A wheeled satellite stand has a welded base frame, and this member ties its two long inner tubes together. Those tubes are 100 mm wide and 50 mm high, lie parallel with their tops 245 mm above the floor, and have 440 mm between their inner faces. A leg stands close to each end of the tie; allow for one leg's worst load, 2 kN, landing at mid-length. It works indoors, in a clean hall, and two are needed a year.

The tie fills the 440 mm gap with square ends, so it is simply sawn from S235 steel tube. I use 100 x 50 mm tube with a 3 mm wall. It matches its neighbours' height, so top and bottom lie flush. Weld fills the grooves that the neighbours' rounded edges leave.

With 2 kN at mid-length and the ends taken as free to turn, the moment is 2000 x 0.44 / 4 = 220 N m. The section modulus is about 14,400 mm³, so the stress is 15 MPa. The wall is there for sound welding more than for strength.

Welding closes both ends. A 6 mm hole in the middle of the underside lets the hot air out, and there it stays out of sight. The tube is painted with the finished frame.

The model, in CadQuery:

```python
"""Cross tube. It lies along x, and the origin is at its centre, 220 above the floor."""

import cadquery as cq

TUBE_W, TUBE_H, TUBE_WALL, TUBE_R = 100, 50, 3, 6
INNER_TUBE = 270  # the inner tubes' centre lines from the middle
VENT = 6  # lets the weld's heat out of each tube
CROSS_TUBE = 2 * INNER_TUBE - TUBE_W

length = CROSS_TUBE

bore = (
    cq.Workplane("XY")
    .box(length, TUBE_W - 2 * TUBE_WALL, TUBE_H - 2 * TUBE_WALL)
    .edges("|X")
    .fillet(TUBE_R - TUBE_WALL)
)
vent = (
    cq.Workplane("XY", origin=(0, 0, -TUBE_H / 2))
    .circle(VENT / 2)
    .extrude(TUBE_WALL)
)
tube = (
    cq.Workplane("XY")
    .box(length, TUBE_W, TUBE_H)
    .edges("|X")
    .fillet(TUBE_R)
    .cut(bore)
    .cut(vent)
)

result = tube
```
